Nine leads start from the plugs in a robot's base box, and eight of them climb into its turning waist. They need a firm grip inside the box, so that neither the twist above nor a tug reaches the plugs on the lid.

The grip is a bought split rubber grommet for a 57 mm round hole in 3 mm sheet. Your part holds it, centred between two M5 hexagon posts that stand 100 mm in from the lid and 118 mm apart, one above the other. Lid, posts and bracket are drawn out together through the box's mouth, 142 mm wide and 134 mm high with 6 mm corners.

Design for a 100 N pull along the leads while the loom is drawn in. The inside is dry, but may see condensation. 300 a year.

A flat plate is enough, because posts and grommet both work square to it. It is laser cut from DC01 sheet, 3 mm thick to suit the grommet's groove, and zinc-plated against condensation.

The plate is 130 mm high, which leaves 2 mm above and below as it passes the mouth. The corners have a 14 mm radius, so they do not catch. At 76 mm wide it leaves 33 mm on each side of the mouth for fingers and slack leads. The 57 mm hole sits in the middle, with two 5.5 mm screw holes 118 mm apart.

The weakest section runs through the large hole, where 76 − 57 = 19 mm of width is left. With 100 N in mid-span the moment is 100 × 118 / 4 = 2,950 N mm. On 29 mm³ that is about 100 MPa, which mild sheet bears without a bent flange.

The part in CadQuery (millimetres):

```python
"""Harness bracket."""

import cadquery as cq

SHEET_T = 3.04
CLEARANCE = {3: 3.4, 4: 4.5, 5: 5.5, 6: 6.6, 8: 9, 10: 11, 12: 13.5, 16: 17.5}
BRACKET = (76, 130)
BRACKET_HOLE = 57
BRACKET_SPAN = 118

BRACKET_POSTS = [(0, s * BRACKET_SPAN / 2) for s in (-1, 1)]

result = (
    cq.Workplane("XY")
    .rect(*BRACKET)
    .extrude(SHEET_T)
    .edges("|Z")
    .fillet(14)
    .faces(">Z")
    .workplane(origin=(0, 0, SHEET_T))
    .hole(BRACKET_HOLE)
    .pushPoints(BRACKET_POSTS)
    .hole(CLEARANCE[5])
)
```
